A toy robot's lower leg is made as two halves, and this left half serves both legs: 120,000 a year. Heights are from the floor; back and sideways are from the leg's axis.

The half must:
- carry the foot on a 3 × 36 mm steel pin at height 36. The foot's tower is 27 mm wide, its flat top is at height 42.5, and it may tilt 7.5° each way and no more
- keep a second pin in the foot, 26 mm long and 13 mm back, from working out sideways
- hold a 13 mm hexagon nut, 9 mm long, lying fore and aft at height 85 from 15.9 to 6.9 mm ahead of the axis. A guard seats 23.5 mm ahead, and a 9 mm screw, 24 mm long, comes through it into the nut; the screw's head seats 25.5 mm ahead
- guide a rod and a link, both 3 mm thick on the middle plane, 5.3 and 13 mm back
- take two 2.6 × 8 mm tapping screws from the right half, at height 112, 2 mm ahead of the axis, and at height 62, 3 mm ahead
- lock rigidly into a thigh whose 2 mm end wall starts at height 123, with an opening 27.2 × 14.2 mm
- stand 30 N sideways at the sole.

The ankle shapes the lower end. A cheek stands 13.6 mm from the middle, just outside the tower, and carries the steel pin in a 3.05 mm bore. The same cheek covers the end of the second pin with 0.6 mm to spare, so that pin needs no clip. The roof between the cheeks slopes 7.5° each way from a ridge, and the tower's flat top meets it at the end of each tilt.

At the top, a neck passes through the thigh's opening, and a flange above the end wall locks the two together without a screw.

The nut lies half in each shank half, in a 13.2 mm hexagon pocket. It is trapped when the halves close, so it needs no cement to the shell. Ribs at heights 71 and 100 stop 1.7 mm short of the middle plane and keep the thin rod and link from bowing.

It is an ABS moulding with walls of 2 to 3 mm, except round the front of the nut, where the wall is nearly 4 mm. The sink at the nut lies under the guard and may stay. Two other places are cored, since they would sink if they were solid. The disc at the knee would be 4 mm thick and more; it is hollowed from inside to 2 mm, or 1.5 mm under its ring groove, and its screw's hole goes up as far. The cheek above the steel pin would be a lump of about 6 mm; it has a pocket from outside, 4 mm deep, with 2 mm left round it. The pocket alone would leave over 4 mm behind it, where the roof's end wall would back the cheek, so the hollow above the roof runs on 0.6 mm into the cheek, and 2 mm is left between the two.

At its pocket, the cored cheek still stands the push at the sole. 30 N there presses the tower on the cheek's lower edge, at height 25, with 30 × 42.5 / 17.5 = 73 N, and bends the cheek at the pocket, 18 mm higher, with 1.3 N m. The solid ends beside the pocket, together 6.2 mm wide and 6.6 mm deep, would carry that alone at 29 MPa; ABS yields at about 40. The wall above the pocket is not proved yet. At height 47 it is 2.2 mm thick and 20 mm wide, and 73 × 22 = 1.6 N m would bend it at 100 MPa if it were alone; the shank's corners beside it and the steel pin must take most of that. So push the first moulded legs with 30 N at the sole. If the wall whitens or cracks there, cut ribs into the mould's core, to back the wall from the hollow above the roof. The pin's bore runs along the pull, so no side cores are needed.

The model, in CadQuery:

```python
"""Shank left. X runs back from the leg's axis, Y is the height above the floor, and Z runs sideways from the middle plane, along the pull."""

import math
import cadquery as cq

WALL = 2.0
RIB = 1.2
DRAFT = 1.0  # degrees, on walls
CORE_DRAFT = 0.6  # degrees, on ribs, bosses and bores
GAP = 0.2  # between moulded faces that pass each other
DEEP = 80  # beyond every shell
SCREW_D, SCREW_LONG = 2.6, 8  # shell screws
PILOT_D = 2.1
BOSS_D = 5.0
SPIGOT = 1.0
KNEE_Z = 112
ANKLE_Z = 36
LINK_Y = 13  # the parallel link runs this far behind the leg's axis
BOLT_D = 9
NUT_FLATS, NUT_HIGH, NUT_DEEP = 13, 9, 9.6  # how far under the head the nut begins; its flanks then bear as the head seats
AXLE_D = 3
ANKLE_STOP = 7.5
ANKLE_FACE, ANKLE_PIN_LONG = 20.6, 36
SHANK_SCREWS = [(-2, KNEE_Z), (-3, 62)]
THIGH_END, SHANK_END, KNEE_D, ANKLE_D, FORK = 123, 46.5, 21, 22, 13.6
ROD_THICK = 3
SHIN_BOLT_Z = 85
SHIN_SEAT = -25.5
SHIN_NUT = SHIN_SEAT + NUT_DEEP
TOWER_TOP = 42.5


def slope(degrees):
    return math.tan(math.radians(degrees))


def polar(radius, degrees, centre=(0, 0)):
    return (centre[0] + radius * math.cos(math.radians(degrees)), centre[1] + radius * math.sin(math.radians(degrees)))


def oblong(x0, x1, y0, y1):
    return ((x0, y0), (x1, y0), (x1, y1), (x0, y1))


def inset(points, by):
    """The outline with each side moved in by that much."""
    way = math.copysign(1, sum(a[0] * b[1] - b[0] * a[1] for a, b in zip(points, (*points[1:], points[0]))))
    moved = []
    for before, here, after in zip((points[-1], *points), points, (*points[1:], points[0])):
        n, m = (cq.Vector(a[1] - b[1], b[0] - a[0]).normalized() * way for a, b in ((before, here), (here, after)))
        corner = cq.Vector(*here) + (n + m) * (by / (1 + n.dot(m)))
        moved.append((corner.x, corner.y))
    return tuple(moved)


def prism(points, z0, z1, draft=0.0):
    """The outline at z0, drawn to z1; it narrows by the draft, or widens by a negative one."""
    if not draft:
        return cq.Workplane("XY", origin=(0, 0, z0)).polyline(points).close().extrude(z1 - z0)
    low = [cq.Vector(x, y, z0) for x, y in points]
    high = [cq.Vector(x, y, z1) for x, y in inset(points, abs(z1 - z0) * slope(draft))]
    sides = [[low[k - 1], low[k], high[k], high[k - 1]] for k in range(len(low))]
    faces = [cq.Face.makeFromWires(cq.Wire.makePolygon(corners, close=True)) for corners in (low, high, *sides)]
    return cq.Workplane(obj=cq.Solid.makeSolid(cq.Shell.makeShell(faces)))


def post(at, d, z0, z1, draft=0.0):
    """A round post or hole along Z, d across at z0; it narrows to z1 by the draft."""
    base, way, long = cq.Vector(*at, z0), cq.Vector(0, 0, z1 - z0), abs(z1 - z0)
    if draft:
        return cq.Workplane(obj=cq.Solid.makeCone(d / 2, d / 2 - long * slope(draft), long, base, way))
    return cq.Workplane(obj=cq.Solid.makeCylinder(d / 2, long, base, way))


def turned(profile, origin=(0, 0, 0)):
    """A solid of revolution from (radius, length) points."""
    return cq.Workplane("XZ", origin=origin).polyline(profile).close().revolve(360, (0, 0), (0, 1))


def notch(outline, high):
    """A gap in a rim or rib, open toward the parting."""
    return prism(outline, -2, high, DRAFT)


def curve_through(rows, count=240):
    """Fine rows on curves that pass through the given ones and never overshoot them."""
    steps = [math.hypot(b[0] - a[0], max(abs(v - u) for u, v in zip(a[1:4], b[1:4]))) for a, b in zip(rows, rows[1:])]
    rates = [[(v - u) / h for u, v in zip(a, b)] for a, b, h in zip(rows, rows[1:], steps)]
    slopes = [rates[0], *([2 * p * q / (p + q) if p * q > 0 else 0 for p, q in zip(a, b)] for a, b in zip(rates, rates[1:])), rates[-1]]
    starts, fine = [sum(steps[:k]) for k in range(len(steps) + 1)], []
    for i in range(count + 1):
        s = starts[-1] * i / count
        k = max(j for j in range(len(steps)) if starts[j] <= s)
        t, h = (s - starts[k]) / steps[k], steps[k]
        fine.append([(1 + 2 * t) * (1 - t) ** 2 * a + t * (1 - t) ** 2 * h * p + t * t * (3 - 2 * t) * b + t * t * (t - 1) * h * q
                     for a, b, p, q in zip(rows[k], rows[k + 1], slopes[k], slopes[k + 1])])
    return fine


def lofted(rows, wall=0.0, sections=25):
    """A smooth half body along Y through rows (y, x0, x1, height, fullness); fullness 0.55 is an ellipse, 1 nearly square."""
    fine = curve_through(rows)
    if wall:  # the outlines move square to themselves
        first, last = fine[0][0], fine[-1][0]
        outer, fine = fine, []
        for row in outer:
            y = first + wall + (row[0] - first) * (1 - 2 * wall / (last - first))
            near = [(r, math.sqrt(max(wall**2 - (r[0] - y) ** 2, 0))) for r in outer if abs(r[0] - y) <= wall + 1e-6]
            fine.append([y, max(r[1] + w for r, w in near), min(r[2] - w for r, w in near), min(r[3] - w for r, w in near), row[4]])
    wires, foot = [], -0.5 if wall else 0
    for k in range(sections):
        y, x0, x1, high, full = fine[k * (len(fine) - 1) // (sections - 1)]
        lean, rise = slope(1.5) * (1 - 2 * k / (sections - 1)), 3 * full * (high - foot)
        points = [cq.Vector(x0, y, foot), cq.Vector((x0 + x1) / 2, y + lean * (high - foot), high), cq.Vector(x1, y, foot)]
        ways = [cq.Vector(slope(2), lean, 1) * rise, cq.Vector(1.5 * full * (x1 - x0), 0, 0), cq.Vector(slope(2), -lean, -1) * rise]
        arch = cq.Edge.makeSpline(points, tangents=ways, parameters=[0, 1, 2], scale=False)
        wires.append(cq.Wire.assembleEdges([arch, cq.Edge.makeLine(points[2], points[0])]))
    return cq.Workplane(obj=cq.Solid.makeLoft(wires))


def room(*kept):
    """The hollow of the skins, less the bosses and ribs that stand in it."""
    hollow = lofted(SHANK, WALL).union(knee_disc(WALL))
    for solid in kept:
        hollow = hollow.cut(solid)
    return hollow


def bosses(spots):
    return [post(at, BOSS_D, -SPIGOT, DEEP, -CORE_DRAFT) for at in spots]


def spigots(spots):
    return [post(at, BOSS_D - 0.4, 1, -SPIGOT, DRAFT) for at in spots]


def pilot(at, deep=SCREW_LONG + 1, mouth=-SPIGOT):
    """A hole for a tapping screw, with a lead-in."""
    return turned([(0, -1), (SCREW_D / 2, -1), (SCREW_D / 2, 0), (PILOT_D / 2, 0.4), (PILOT_D / 2 - deep * slope(CORE_DRAFT), deep), (0, deep)], (*at, mouth))


def rib(x0, x1, y0, y1, foot=-1, top=DEEP):
    """A rib in a shell's hollow, that thick at its free edge."""
    return prism(oblong(x0, x1, y0, y1), foot, top, -CORE_DRAFT)


SHANK = ((SHANK_END, -12, 21, 16, 1), (56, -14, 21, 16, 0.95), (70, -17, 23, 16.5, 0.8), (SHIN_BOLT_Z, -19, 24, 17, 0.75), (98, -18, 23, 16.5, 0.75), (KNEE_Z, -16, 21.5, 15.5, 0.8), (THIGH_END - 0.05, -14, 20.5, 14, 0.8))


def cross(long, wide, centre=(0, 0)):
    quarter = [(long / 2, -wide / 2 + 0.7), (long / 2, wide / 2 - 0.7), (long / 2 - 0.7, wide / 2), (wide / 2 + 0.8, wide / 2), (wide / 2, wide / 2 + 0.8), (wide / 2, long / 2 - 0.7)]
    return tuple(polar(math.hypot(*p), math.degrees(math.atan2(p[1], p[0])) + 45 + 90 * k, centre) for k in range(4) for p in quarter)


def knee_neck():
    return oblong(-9, 18, THIGH_END - 4, THIGH_END + 4)


def knee_disc(wall=0.0):
    """The disc at the knee, or the room in it, without which it would sink."""
    return post(SHANK_SCREWS[0], KNEE_D - 2 * wall, 5, 17.6 - wall, DRAFT)


def bolt_seat():
    """The round seat of the shin bolt, with coned shoulders, above the parting."""
    x0, x1, r = SHIN_SEAT + WALL, SHIN_NUT, 7
    profile = [(x0, 0), (x0, 1), (x0 + r * slope(2), r), (x1 - r * slope(2), r), (x1, 1), (x1, 0)]
    seat = cq.Workplane("XZ", origin=(0, SHIN_BOLT_Z, 0)).polyline(profile).close().revolve(360, (0, 0), (1, 0))
    return seat.intersect(prism(oblong(-30, 0, 70, 100), 0, 10))


def shank_shell():
    """The outside, which both halves share; the fork's cheek shuts in the link's pin. The foot's tower meets the roof between the cheeks at each end of its tilt."""
    ankle, flange, ridge = (0, ANKLE_Z), THIGH_END + WALL + 0.15, ANKLE_Z + (TOWER_TOP - ANKLE_Z) / math.cos(math.radians(ANKLE_STOP))
    roof = ((-7.6, SHANK_END + 1.5), *((y, ridge + abs(y) * slope(ANKLE_STOP)) for y in (-7.6, 0, LINK_Y + 3.2)), (LINK_Y + 3.2, SHANK_END + 1.5))
    face = turned([(0, FORK), (ANKLE_D / 2, FORK), (ANKLE_D / 2 - 0.1, ANKLE_FACE - 0.6), (ANKLE_D / 2 - 0.7, ANKLE_FACE), (ANKLE_D / 2 - 2, ANKLE_FACE), (ANKLE_D / 2 - 2.4, ANKLE_FACE - 0.4), (0, ANKLE_FACE - 0.4)], (*ankle, 0))
    cheek = prism(((-8, ANKLE_Z), (4, ANKLE_Z - 3), (LINK_Y + 1, ANKLE_Z - 3), (LINK_Y + 2.5, ANKLE_Z), (LINK_Y + 2, 54), (-6, 54)), FORK, 16.4)
    shank = (
        lofted(SHANK)
        .union(knee_disc())
        .union(prism(knee_neck(), 0, 7, DRAFT))
        .union(prism(oblong(-11, 15, flange, flange + 2), 0, 9.5, DRAFT))
        .union(cheek)
        .union(face)
        .union(prism(roof, FORK + 0.1, 0, CORE_DRAFT))
        .union(bolt_seat())
        .cut(prism(cross(14, 2.6, ankle), ANKLE_FACE - 1.4, ANKLE_FACE + 1))
        .cut(post(SHANK_SCREWS[0], KNEE_D - 4, 17.1, 19).cut(post(SHANK_SCREWS[0], KNEE_D - 6.4, 17, 20)))
    )
    # The hollow above the roof and a pocket from outside core the cheek above the pin
    hollow = prism((*inset(roof, 1.8)[1:4], (LINK_Y + 1.4, SHANK_END + 3), (-5.8, SHANK_END + 3)), -1, FORK + 0.6, DRAFT)
    pocket = post(ankle, ANKLE_D - 4.4, FORK + 0.6 + WALL, ANKLE_FACE + 1, -DRAFT).intersect(
        prism(oblong(-12, 12, TOWER_TOP - 1.5 + WALL, 50), FORK, ANKLE_FACE + 2, -DRAFT)
    )
    around_pin = (
        post(ankle, ANKLE_D - 4.4, FORK, ANKLE_FACE - 3, DRAFT)
        .cut(post(ankle, AXLE_D + 5, FORK, ANKLE_FACE, -DRAFT))
        .intersect(prism(oblong(-12, 12, 0, TOWER_TOP - 1.5), FORK, ANKLE_FACE, DRAFT))
    )
    return shank.cut(hollow).cut(pocket).cut(around_pin)


def shank_half(*inside):
    nut_box = prism(oblong(-22, SHIN_NUT + NUT_HIGH + 1.6, SHIN_BOLT_Z - 9.4, SHIN_BOLT_Z + 9.4), -1, DEEP, -CORE_DRAFT).cut(
        prism(oblong(SHIN_NUT + 1.5, SHIN_NUT + NUT_HIGH - 0.5, SHIN_BOLT_Z - 7.9, SHIN_BOLT_Z + 7.9), -2, DEEP + 1, CORE_DRAFT)
    )
    guides = [rib(2.5, 17, z, z + RIB, ROD_THICK / 2 + GAP) for z in (71, 100)]
    nut = (
        cq.Workplane("YZ", origin=(-30, SHIN_BOLT_Z, 0))
        .polygon(6, 2 * (NUT_FLATS + GAP) / math.sqrt(3))
        .extrude(30)
        .intersect(prism(oblong(SHIN_NUT, SHIN_NUT + NUT_HIGH + 0.1, 70, 100), 7, -1, -CORE_DRAFT))
    )
    bolt = cq.Workplane("ZY", origin=(-4, SHIN_BOLT_Z, 0)).circle((BOLT_D + 0.6) / 2).extrude(26)
    return (
        shank_shell()
        .cut(room(nut_box, *guides, *inside))
        .cut(notch(oblong(-7, 16.4, THIGH_END - 4, THIGH_END + 6), 5.2))
        .cut(notch(oblong(-6, 17.5, TOWER_TOP - 1, SHANK_END + 3), 5))
        .cut(post((0, ANKLE_Z), AXLE_D + 0.05, 0, ANKLE_PIN_LONG / 2 + 0.1))
        .cut(nut)
        .cut(bolt)
    )


shank = shank_half(*bosses(SHANK_SCREWS))
for spigot in spigots(SHANK_SCREWS):
    shank = shank.union(spigot)
shank = shank.cut(pilot(SHANK_SCREWS[0], 16.6)).cut(pilot(SHANK_SCREWS[1], 14))  # the knee's goes up to 2 mm under the disc's face

result = shank
```
